This ring is the last piece of a robot arm: tools bolt to its front, and its back bolts to the output of the last reducer.

Back, measured from the tool's face:
- reducer output 144 mm across, its face 18 mm behind; eighteen M8 threads, 15 mm deep, on a 120 mm circle; no pins;
- a fixed seal guard, 206 mm across, 23 mm behind the tool's face, which must not be touched.

Front, to ISO 9409-1:
- 160 mm circle with twelve places: eleven M10 threads and one 10 mm pin hole;
- centring bore 100 mm.

Nothing may stand out of the front. Torque reaches 3,000 Nm, reversing, and the load is 300 kg. A fitter must be able to see the axis's zero against a mark on the guard's rim. Coolant and chips. 300 needed yearly.

With no pins at the back, friction under eighteen M8 screws has to carry 3,000 Nm. At about 27 kN each, 18 × 27 × 0.12 × 0.06 m gives 3.5 kNm, so it holds, but only with screws of class 12.9, every one fully tightened. Screws of class 8.8 reach about 17 kN each, which gives 2.2 kNm, and the ring would slip.

I turn the ring from C45, which suits M10 threads that are used again and again. It is 200 mm across with the 100 mm centring bore. The body is 18 mm thick. Outside the reducer's output a lip reaches 3 mm further back, which centres the ring on that output and gives the M10 threads 21 mm of metal. It stays 2 mm off the guard. The threads go right through, so tool screws must not reach further than that.

The M8 heads sink 9 mm into counterbores, below the tool's face, with 9 mm of steel left under them. The pin hole is reamed 11 mm deep. A line 0.4 mm deep is scribed across the rim as the zero mark.

The part in CadQuery (millimetres):

```python
"""Tool flange."""

import math
import cadquery as cq


def polar(r, angle):
    return r * math.cos(math.radians(angle)), r * math.sin(math.radians(angle))


def ring(r, count, start=0):
    return [polar(r, start + 360 * k / count) for k in range(count)]


SCRIBE_DEEP = 0.4
CLEARANCE = {8: 9}
COUNTERBORE = {8: 15}
OUT_R, OUT_SPOTS, OUT_M = 72, ring(60, 18, 10), 8
FLANGE_T, FLANGE_CIRCLE, DOWEL = 18, ring(80, 12), 10
TOOL_M = 10

profile = [
    (OUT_R + 0.5, -FLANGE_T - 3),
    (99, -FLANGE_T - 3),
    (100, -FLANGE_T - 2),
    (100, -1),
    (99, 0),
    (51, 0),
    (50, -1),
    (50, -FLANGE_T),
    (OUT_R, -FLANGE_T),
    (OUT_R, -FLANGE_T - 2.5),
]
piece = cq.Workplane("XZ").polyline(profile).close().revolve(360, (0, 0, 0), (0, 1, 0))

# A6 carrier and tool bolts
piece = (
    piece.copyWorkplane(cq.Workplane("XY"))
    .pushPoints(OUT_SPOTS)
    .cboreHole(CLEARANCE[OUT_M], COUNTERBORE[OUT_M], 9)
    .copyWorkplane(cq.Workplane("XY"))
    .pushPoints(FLANGE_CIRCLE[1:])
    .hole(TOOL_M)
)

# dowel: reamed 11 deep, with the drill's core and point below
r = (DOWEL - 0.2) / 2
dowel = (
    cq.Workplane("XZ")
    .polyline([(0, 0.5), (DOWEL / 2, 0.5), (DOWEL / 2, -11), (r, -11), (r, -12), (0, -12 - 0.6 * r)])
    .close()
    .revolve(360, (0, 0, 0), (0, 1, 0))
    .translate((*FLANGE_CIRCLE[0], 0))
)
piece = piece.cut(dowel)

# scribed line across the rim
flange_line = (
    cq.Workplane("XY", origin=(0, 100, -22))
    .polyline([(0, -SCRIBE_DEEP), (SCRIBE_DEEP + 1, 1), (-SCRIBE_DEEP - 1, 1)])
    .close()
    .extrude(24)
)

result = piece.cut(flange_line)
```
